- Chassis and circuit board in one for a two-wheeled line-following car, 170 g with cells.
- Datum: nose tip on the centreline, x rearward, y sideways.
- Wheels 40.3 in diameter: axle at x 71, 11.75 below the board; rims' inner faces at y ±36.15, tyres' at ±36.55.
- Cell holder on top: 58 across, 31.4 along, centred at x 60.5.
- Two gearboxes hang from the underside: flat tops 18.8 wide, centred at y ±19.6, from x 45.2 to 77.3.
- M5 skid screw at x 8.5.
- Leaded parts: 8-pin socket at x 85 (pitch 2.54 along x, rows 7.62); switch at x 99.7 (two rows 5 apart in x, three pins at 2.5); trimmers at (95, ±22), pins at (0, 3) and (±2.5, -2), +y outward; clear LEDs at (5.3, ±10), 2.54 along x; photoresistors at (11.8, ±10.3), 3.4 along y; a red LED near each front corner.
- Two 1 mm battery leads, soldered below near (94.5, 31.5).
- Other small parts' holes come with the copper layout.
- Room: 120 x 100. 100,000 a year.

The load is light: 1.7 N midway between skid and axle, 62.5 apart, bends the waist to about 1 N/mm². Ordinary 1.6 mm FR4 does, drilled and routed.

The outline follows the wheels. It is 104 x 72 overall but only 59 wide at the waist, because a straight 72 board would pass the rims by 0.15. The waist still carries the 58 mm holder. At x = 87.5 the tail widens again to hold the battery pads, with its corner 1.4 from the tyre. The nose is an arc of 58 radius that runs into rounded ears, where the red LEDs sit. Corners at the tail have a 0.5 radius, inside ones too, so that a router can cut them.

Lead holes are 0.9, the trimmers' 1.0 and the skid screw's 5.5. A 2.5 hole at (90, 28.5) lets both battery leads pass down before they reach their pads, so a tug bears on the hole's edge before the solder.

CAD program (CadQuery, mm):

```python
"""Board."""

from math import sqrt
import cadquery as cq

SIDES = (1, -1)  # right, left
BOARD_L, BOARD_W, BOARD_T = 104, 72, 1.6
WAIST_W, WING_X = 59, 87.5
NOSE_R, EAR_R, CORNER_R = 58, 4, 0.5
EAR_Y = BOARD_W / 2 - EAR_R
EAR_X = NOSE_R - sqrt((NOSE_R - EAR_R) ** 2 - EAR_Y**2)
LAMP_AT = (5.3, 10)
SENSOR_AT = (11.8, 10.3)
TRIMMER_AT = (95, 22)
CHIP_X = 85
SWITCH_X = 99.7
RELIEF_AT, RELIEF_D = (90, 28.5), 2.5  # the battery leads pass down through it to their pads
PIN_PITCH = 2.54
LEAD_HOLE = 0.9
TRIMMER_HOLE = 1
SKID_X = 8.5
SKID_HOLE = 5.5
AXLE_X = 71
SWITCH_ROWS = 5
SWITCH_PITCH = 2.5
TRIMMER_PINS = [(-2.5, -2), (0, 3), (2.5, -2)]
SENSOR_PITCH = 3.4
CHIP_ROWS = 7.62
CHIP_PINS = [(CHIP_X + k * PIN_PITCH, side * CHIP_ROWS / 2) for side in SIDES for k in (-1.5, -0.5, 0.5, 1.5)]


def mirrored(at):
    return [(at[0], side * at[1]) for side in SIDES]


def pair(places, dx, dy):
    return [(x + s * dx / 2, y + s * dy / 2) for x, y in places for s in SIDES]


trimmer_holes = [p for dx, dy in TRIMMER_PINS for p in mirrored((TRIMMER_AT[0] + dx, TRIMMER_AT[1] + dy))]
switch_holes = [
    (SWITCH_X + s * SWITCH_ROWS / 2, k * SWITCH_PITCH) for s in SIDES for k in (-1, 0, 1)
]
lead_holes = (
    switch_holes
    + pair(mirrored(LAMP_AT), PIN_PITCH, 0)
    + pair(mirrored(SENSOR_AT), 0, SENSOR_PITCH)
    + pair(mirrored((EAR_X, EAR_Y)), 0, PIN_PITCH)
    + CHIP_PINS
)

ear, nose = cq.Vector(EAR_X, EAR_Y), cq.Vector(NOSE_R, 0)
neck_y = WAIST_W / 2 + EAR_R
neck = cq.Vector(EAR_X + sqrt((2 * EAR_R) ** 2 - (neck_y - EAR_Y) ** 2), neck_y)
ear_start = nose + (ear - nose).normalized() * NOSE_R
ear_end = (ear + neck) * 0.5

board = (
    cq.Workplane("XY")
    .moveTo(BOARD_L, BOARD_W / 2)
    .lineTo(WING_X, BOARD_W / 2)
    .lineTo(WING_X, WAIST_W / 2)
    .lineTo(neck.x, WAIST_W / 2)
    .tangentArcPoint((ear_end.x, ear_end.y), relative=False)
    .tangentArcPoint((ear_start.x, ear_start.y), relative=False)
    .threePointArc((0, 0), (ear_start.x, -ear_start.y))
    .tangentArcPoint((ear_end.x, -ear_end.y), relative=False)
    .tangentArcPoint((neck.x, -WAIST_W / 2), relative=False)
    .lineTo(WING_X, -WAIST_W / 2)
    .lineTo(WING_X, -BOARD_W / 2)
    .lineTo(BOARD_L, -BOARD_W / 2)
    .close()
    .extrude(BOARD_T)
    .edges("|Z")
    .filter(lambda e: e.Center().x > AXLE_X)
    .fillet(CORNER_R)
)

result = (
    board.faces(">Z")
    .workplane(origin=(0, 0, BOARD_T))
    .pushPoints([(SKID_X, 0)])
    .hole(SKID_HOLE)
    .pushPoints(lead_holes)
    .hole(LEAD_HOLE)
    .pushPoints(trimmer_holes)
    .hole(TRIMMER_HOLE)
    .pushPoints([RELIEF_AT])
    .hole(RELIEF_D)
)
```
